The front caster swivels on this stem. Owners must be able to pull the caster out by hand to clear hair, and push it back until it holds.

Datum: the mouth of the chassis' socket, which faces the floor.
- The socket is a greased plastic bore, 4.15 mm in diameter and 19 mm deep, open at its inner end.
- A rubber ring of 3 mm inside diameter and 0.8 mm cord is available to hold the stem there.
- The caster's plastic cup has a 3.92 mm bore, which begins 1 mm below the datum and is 6.6 mm deep. It must never turn or work loose on the stem.
- The roller's axle lies 23 mm below the datum.

The caster carries up to 8 N. When it runs into a threshold, the drive pushes it sideways with about 20 N. Damp floors; 50,000 a year.

A threshold bends the stem at the socket's mouth: 20 N x 23 mm = 460 N·mm. On a 4 mm diameter that is 73 MPa, well below the yield of 304 stainless steel, which also stands damp floors. The same 4 mm turns freely in the 4.15 mm socket.

A collar, 6.6 mm across and 1 mm thick, fills the space between socket and cup. It carries the caster's load and sets the height.

At the socket's inner end lies a groove 1.4 mm wide and 3.2 mm in diameter. The rubber ring in it stands 4.8 mm across, so it springs out behind the 4.15 mm bore and gives way to a firm pull. The tip is chamfered by 0.3 mm to find the bore.

The lower end goes 6 mm into the cup's 3.92 mm bore, as a press fit that also keeps it from turning.

Cold heading upsets the collar from 4 mm wire, and the groove is rolled. No metal is cut away, which suits a small pin in this number.

The model, in build123d:

```python
"""Caster stem. The mouth of the chassis' socket, the datum, lies at z = 61; +z points to the floor."""

import functools
import math
from build123d import *

CASTER_WELL_Z = 61
STEM_D, SOCKET_Z = 4, 42  # the stem is greased


def poly(*points, r=0):
    """A closed outline; a pair of points in a list is an arc through the first to the second."""
    edges, here = [], points[0]
    for step in (*points[1:], points[0]):
        arc = isinstance(step, list)
        there = step[1] if arc else step
        if math.dist(here, there) > 1e-6:
            edges.append(Edge.make_three_point_arc(here, step[0], there) if arc else Edge.make_line(here, there))
        here = there
    face = Face(Wire(edges))
    return face.fillet_2d(r, face.vertices()) if r else face


def turned(*profile, at=(0, 0), start=0, arc=360):
    """A profile of (radius, z) turned about an upright axis."""
    face = Rot(0, 0, start) * (Plane.XZ * poly(*profile))
    return Pos(*at) * revolve(face, Axis.Z, arc, mode=Mode.PRIVATE).solid()


def built(make):
    """Each piece is built once."""
    return functools.cache(make)


CUP_Z = 68
COLLAR_Z = CASTER_WELL_Z + 1
GROOVE_Z = SOCKET_Z - 0.9
GROOVE_W = 1.4
GROOVE_D = 3.2
COLLAR_R = 3.3


@built
def make_caster_stem():
    r = STEM_D / 2
    with BuildPart() as piece:
        add(turned((0, GROOVE_Z - 1.5), (r - 0.3, GROOVE_Z - 1.5), (r, GROOVE_Z - 1.2), (r, GROOVE_Z), (GROOVE_D / 2, GROOVE_Z), (GROOVE_D / 2, GROOVE_Z + GROOVE_W), (r, GROOVE_Z + GROOVE_W), (r, CASTER_WELL_Z), (COLLAR_R, CASTER_WELL_Z), (COLLAR_R, COLLAR_Z), (r, COLLAR_Z), (r, CUP_Z - 0.3), (r - 0.3, CUP_Z), (0, CUP_Z)))
    return piece.part


result = make_caster_stem()
```
